- In a potted transformer, this insulates the secondary, on a bus of up to 450 V, from the primary round it, which is tied to 19.2 V battery cells.
- Datum: the coil's middle and axis; sizes in mm.
- Secondary: 33.8 in outside diameter and 33 long, already wound on its bobbin, between low flanges of the same diameter.
- The bobbin's end flanges are 43.2 in diameter, with 41.4 between them.
- Primary: stiff litz ropes, 4.05 thick in all and 33 long, wound on next. They must stay in the middle.
- An outer tape then has to lie level over the whole length. The core's window round it all is 44.7.
- The way over any surface from winding to winding must be at least 8.
- The windings run warm, at 50 kHz.
- Sixty thousand a year: two transformers in each of 30,000 batteries.

A ready-made sleeve can't be slid on, because the bobbin's end flanges are wider than the secondary. So the barrier is wound in place from polyimide tape, which stands the heat of the windings.

- **Tube:** 0.5 thick and 41 long, it fills the bobbin but for 0.2 at each flange. It reaches 4 past the secondary at both ends.
- **Margins:** over the last 4 at each end, tape is built up to a diameter of 42.9. This leaves a channel 33 long for the primary and stops its ropes from sliding towards the flanges.
- **Surface path:** from the primary it runs 4 out under the margin, 0.5 round the tube's edge and 4 back to the secondary, 8.5 in all. Without the margins the primary could spread to the edge and lose nearly half of that.
- **Level top:** the margins are 4.05 high, like the primary, so the outer tape lies flat.

CAD program (CadQuery, mm):

```python
"""Winding barrier. Margin tape builds up both its ends beside the primary: the way round its edge from winding to winding is 8.5 long."""

import cadquery as cq

BOBBIN_WALL = 1.2
BOBBIN_L = 43.8
SECONDARY_D = 33.8
BARRIER_T = 0.5
PRIMARY_D = 42.9
MARGIN = 4
BARRIER_L = BOBBIN_L - 2 * BOBBIN_WALL - 0.4
COIL_L = BARRIER_L - 2 * MARGIN


def sleeve(outer, inner, length):
    return (
        cq.Workplane("XY")
        .circle(outer / 2)
        .circle(inner / 2)
        .extrude(length / 2, both=True)
    )


barrier = sleeve(PRIMARY_D, SECONDARY_D, BARRIER_L).cut(
    sleeve(PRIMARY_D, SECONDARY_D + 2 * BARRIER_T, COIL_L)
)

result = barrier
```
